Behind the key lock of a server's front cover, a small crank and a sliding bar are open to stray cables. Cover them, and keep the bar from sliding out rearward.

Datum: x right from the cover's middle, z up from mid-height, y back from its face. Two bosses end at y = 22, for 2.9 mm screws at x = 159, z = -1.3 and x = 182.5, z = 10; they are 6.4 mm across. The crank turns about x = 169.7, z = 7, sweeps a radius of 8.8 mm and reaches y = 21.4. The bar is a flat strip at z = 16.9 to 18.1 with its rear edge at y = 17.5. It runs sideways past both ends of the space and may move back 0.5 mm at most. The crank drives it by a tab bent down to z = 2.5, which reaches back to y = 20.5 and travels between x = 159.7 and 174.2. A rail closes the top at z = 18.5. Loads are light. 40,000 a year.

Light loads and a box shape make this a PC-ABS V0 moulding, drawn in one direction. It is a 2 mm plate, 34.5 x 25.1 mm, resting on the two bosses at y = 22. That leaves 0.6 mm behind the end of the crank.

A skirt 1.6 mm thick runs forward to y = 15 on the left, right and bottom, and passes outside both bosses. The top needs none, because the rail closes it. The lower corners are rounded 3 mm.

The bar has to pass through the skirt's two sides. I notch their upper ends from the front, back to y = 17.9. The floor of each notch then stands 0.4 mm behind the bar's edge and holds it in its track, so no extra clip is needed. The screw holes are plain, 3.2 mm across.

CAD program (OpenSCAD, mm):

```openscad
// Lock cover.

$fn = 96;

HEIGHT = 43.2;
REAR = 24;  // rear face of this cover's plate
WALL = 2;
ROOT_R = 0.6;
DRAFT = 1;
FINE_DRAFT = 0.5;
PLAY = 0.2;
COVER_Y = REAR - WALL;
SCREW_HOLE = 3.2;
LOCK_SCREWS = [[159, -1.3], [182.5, 10]];
BAR_T = 1.2;
BAR_R = 1;
BAR_REAR = 20.5;
BAR_TOP = 18.1;
BAR_CORNER = 0.6;
BAR_PLAY = 0.4;
BAR_BEND_Y = BAR_REAR - BAR_T - BAR_R;
BAR_EDGE = BAR_BEND_Y - BAR_CORNER - PLAY;
LOCK_COVER = [153.5, 188, -6.9, 18.2];  // left, right, bottom, top
SKIRT = 1.6;
SKIRT_Y = 15;
COVER_R = 3;

left = LOCK_COVER[0];
right = LOCK_COVER[1];
bottom = LOCK_COVER[2];
top = LOCK_COVER[3];
eps = 0.01;

// A plane y behind the face, seen from the front; it extrudes forward.
module depth(y) {
    translate([0, y, 0]) rotate([90, 0, 0]) children();
}

// The drafted block, round at its bottom corners and sharp at its top ones.
module cover() {
    h = COVER_Y + WALL - SKIRT_Y;
    r = COVER_R - h * tan(FINE_DRAFT);
    depth(COVER_Y + WALL)
        hull()
            for (x = [left + COVER_R, right - COVER_R]) {
                translate([x, bottom + COVER_R, 0])
                    cylinder(h = h, r1 = COVER_R, r2 = r);
                translate([x, top - COVER_R, 0])
                    rotate([0, 0, 45])
                        cylinder(h = h, r1 = COVER_R * sqrt(2), r2 = r * sqrt(2), $fn = 4);
            }
}

// One corner of the hollow, from its filleted floor up to the mouth.
module hollow_corner(mouth_r, h) {
    floor_r = mouth_r - h * tan(FINE_DRAFT);
    root_x = floor_r + ROOT_R * tan(FINE_DRAFT) - ROOT_R / cos(FINE_DRAFT);
    steps = 24;
    rotate_extrude()
        polygon(concat(
            [[0, 0]],
            [for (i = [0 : steps])
                let (a = -90 + (90 - FINE_DRAFT) * i / steps)
                [root_x + ROOT_R * cos(a), ROOT_R + ROOT_R * sin(a)]],
            [[mouth_r + eps * tan(FINE_DRAFT), h + eps], [0, h + eps]]
        ));
}

module hollow() {
    mouth_r = COVER_R - SKIRT;
    depth(COVER_Y)
        hull()
            for (x = [left + COVER_R, right - COVER_R],
                 z = [bottom + COVER_R, top + WALL - mouth_r])
                translate([x, z, 0])
                    hollow_corner(mouth_r, COVER_Y - SKIRT_Y);
}

module track() {
    z = BAR_TOP - BAR_T - 3 * PLAY;
    end = BAR_EDGE + BAR_PLAY;
    translate([left - 1, 0, 0])
        rotate([90, 0, 90])
            linear_extrude(right - left + 2)
                polygon([
                    [SKIRT_Y - eps, z - eps * tan(DRAFT)],
                    [end, z + (end - SKIRT_Y) * tan(DRAFT)],
                    [end, HEIGHT],
                    [SKIRT_Y - eps, HEIGHT]
                ]);
}

module screws() {
    depth(REAR + eps)
        for (p = LOCK_SCREWS)
            translate(p) cylinder(h = WALL + 2 * eps, d = SCREW_HOLE);
}

difference() {
    cover();
    hollow();
    track();  // keeps the bar in its track
    screws();
}
```
